Needed: the shaft that joins a pipette's thumb button to its piston and sets the stroke.
- Datum: top of the piston, z = 0, released at full volume. The piston has a 4.5 mm centre bore and is pushed, not pulled.
- Dial ring, z 17.5 to 20.1: square hole 6.06, corners 0.3. It must turn with the shaft at every position. The fixed tube below it has an 8.6 bore.
- Volume nut, z 40.5 to 53.5: thread 6 x 1.6. It does not turn, but slides down with the shaft when the button is pressed. A shoulder must meet its lower face a quarter turn above full volume.
- Button: underside at z 68.3, bore 3.96 by 8 deep, pressed on until the bore's end seats, and held by an M2 x 6 screw through a 1.5 wall.
- Motion: up 0.4 and down 19 from the datum position.
- Load: 30 N push, 50 N mm twist.
- Autoclave at 121 °C; 30,000 a year.

A square that drives the dial and a thread of the same 6 mm width suggest drawn square bar. The flats stay as drawn, and the rest is turned in 303 stainless, which cuts well and stands steam. No joint can add lost motion between thread and square.

- **Square:** 25.1 mm long. Fully raised, its full corners start 0.3 below the dial's drive; fully pressed, its top is still 1 mm above it. Its corners, 8.24 across, clear the tube.
- **Shoulder:** the square's upper end stops on the nut. A 4 mm relief, 2.4 long, lets the thread tool run out there.
- **Thread:** its helix of about 6° does not slip under the return spring.
- **Nose:** a 5.8 shoulder bears on the piston. A 4.2 pin, 4 long and tapered at the end, finds the bore.
- **Stub:** 4 mm, knurled, tapped M2. At 9.4 mm² it is the smallest loaded section: 30 N gives 3 MPa.

The part in build123d (millimetres):

```python
"""Spindle. From square bar: a nose on the piston, the square that turns the dial, the thread 6 x 1.6 and a knurled stub.

The part's z = 0 is the pin's lower end, 4 below the brief's datum. Names that end in _z are heights above
the orifice of the pipette's tip; on that scale the datum is at 215.
"""

from build123d import *

play = 0.1
lead = 1.6
turns = 9
overrun = lead / 4  # the dial turns 25 µL past each end of the range
stop_z = 268.5
nut_h = 13
spindle_d = 6
stub_d = 4
stub_h = 8
relief_h = 2.4
tapped_d = 2
tapped_h = 6.8
square = 6
square_r = 0.3
square_z = 230
nose_d = 5.8
pin_d = 4.2
pin_h = 4
pin_lead = (1, 1.7)
square_top_z = stop_z - nut_h - overrun
hub_z = stop_z + turns * lead + overrun
piston_z = 168
piston_h = 36
spigot_h = 11
spindle_z = piston_z + piston_h + spigot_h - pin_h


def profile(points, base=0):
    """Half section through (radius, height) points; a third number rounds that corner."""
    with BuildSketch(Plane.XZ) as half:
        Polygon(*[(r, z - base) for r, z, *_ in points], align=None)
        for r, z, radius in (p for p in points if len(p) == 3):
            fillet(half.vertices().sort_by_distance((r, z - base))[0], radius)
    return half.sketch


def level(z, base=0):
    return Plane.XY.offset(z - base)


top, r, hole, nose_z = hub_z + stub_h, spindle_d / 2, 0.4 * tapped_d, spindle_z + pin_h
with BuildPart() as spindle:
    with BuildSketch(level(square_z, spindle_z)):
        RectangleRounded(square, square, square_r)
    extrude(amount=square_top_z - square_z)
    revolve(profile([(0, square_z), (nose_d / 2, square_z), (nose_d / 2 + 2, square_z + 3), (nose_d / 2 + 2, top), (0, top)], spindle_z), mode=Mode.INTERSECT)
    revolve(profile([
        (0, spindle_z), (pin_d / 2 - pin_lead[0], spindle_z), (pin_d / 2, spindle_z + pin_lead[1]), (pin_d / 2, nose_z), (nose_d / 2, nose_z), (nose_d / 2, square_top_z),
        (stub_d / 2, square_top_z), (stub_d / 2, square_top_z + relief_h), (r, square_top_z + relief_h), (r, hub_z - 1),
        (stub_d / 2, hub_z), (stub_d / 2, top - 0.2), (stub_d / 2 - 0.2, top), (tapped_d / 2 + play, top), (tapped_d / 2, top - 0.17),
        (tapped_d / 2, top - tapped_h + 1), (hole, top - tapped_h + 1), (hole, top - tapped_h), (0, top - tapped_h - 0.48)], spindle_z))

result = spindle.part
```
